Design the post that carries a radio antenna on a bomb disposal robot. There are two on each machine, 120 a year.

- Below, it stands on a folding arm 24 mm wide and 16 mm thick, with an M12 thread right through.
- Above, the antenna has an M10 stud 10 mm long. The larger antenna weighs 90 g and is 165 mm long.
- The antenna's thin coaxial lead leaves through the stud and must come out below the arm, protected all the way. Its plug goes on after threading.
- The antenna's foot should stand at least 60 mm above the arm.
- Take jolts of 10 g sideways.
- Outdoors, hosed down.

Everything here lies on one axis: a thread below, a thread above and a lead through the middle. So the post is turned from 24 mm bar, as wide as the arm it stands on. 6061 is light and is anodised against the weather.

The body is 70 mm high. Its flat foot tightens against the arm, so the joint doesn't rely on the thread to stand straight. The M12 stub is 15 mm long and stays inside the arm's 16 mm. An undercut at its root lets the foot seat fully.

A 5.8 mm bore runs from end to end for the lead. At the top, 13 mm of M10 thread takes the 10 mm stud.

The undercut is the weakest place, 9.5 mm outside and 5.8 mm inside. Antenna and post together make 1.6 N m at 10 g: 1,600 N mm / 72 mm³ = 22 MPa, which 6061 bears easily.

A plain round body would give a spanner no hold, either to tighten the foot or to steady the post while the antenna is screwed in. So two flats are milled on it, 22 mm across, starting 5 mm above the foot. They are 12 mm high, as a spanner of that size is about 10 mm thick.

A sharp lower mouth on the bore would chafe the lead, which bends there each time the arm folds. So the mouth is countersunk to 7 mm and its edges are smoothed.

The model, in FreeCAD:

```python
"""Antenna post."""

import FreeCAD as App
import Part
from FreeCAD import Vector

PITCH = 1.5  # ISO 261 coarse
POST_H = 70

bore = 5.8
edge = 1
mouth = 7
thread = 13

# A half section (radius, z) revolved about Z: M12 below, M10 above
profile = [
    (mouth / 2, -15),
    (12 / 2 - edge, -15),
    (12 / 2, -15 + edge),
    (12 / 2, -3.5),
    (9.5 / 2, -3.5),
    (9.5 / 2, 0),
    (24 / 2, 0),
    (24 / 2, POST_H - edge),
    (24 / 2 - edge, POST_H),
    # Blind tapped hole, drilled two pitches deeper than the thread
    (10 / 2, POST_H),
    (10 / 2, POST_H - thread),
    ((10 - PITCH) / 2, POST_H - thread),
    ((10 - PITCH) / 2, POST_H - thread - 2 * PITCH),
    (bore / 2, POST_H - thread - 2 * PITCH),
    (bore / 2, -15 + (mouth - bore) / 2),  # the lead bends here, so the edges are smoothed
]
points = [Vector(r, 0, z) for r, z in profile]
section = Part.Face(Part.makePolygon(points + points[:1]))
post = section.revolve(Vector(0, 0, 0), Vector(0, 0, 1), 360)

for x in (-12, 12):  # two flats for a 22 mm spanner
    post = post.cut(Part.makeBox(2, 24, 12, Vector(x - 1, -12, 5)))

result = post
Part.show(result)
```
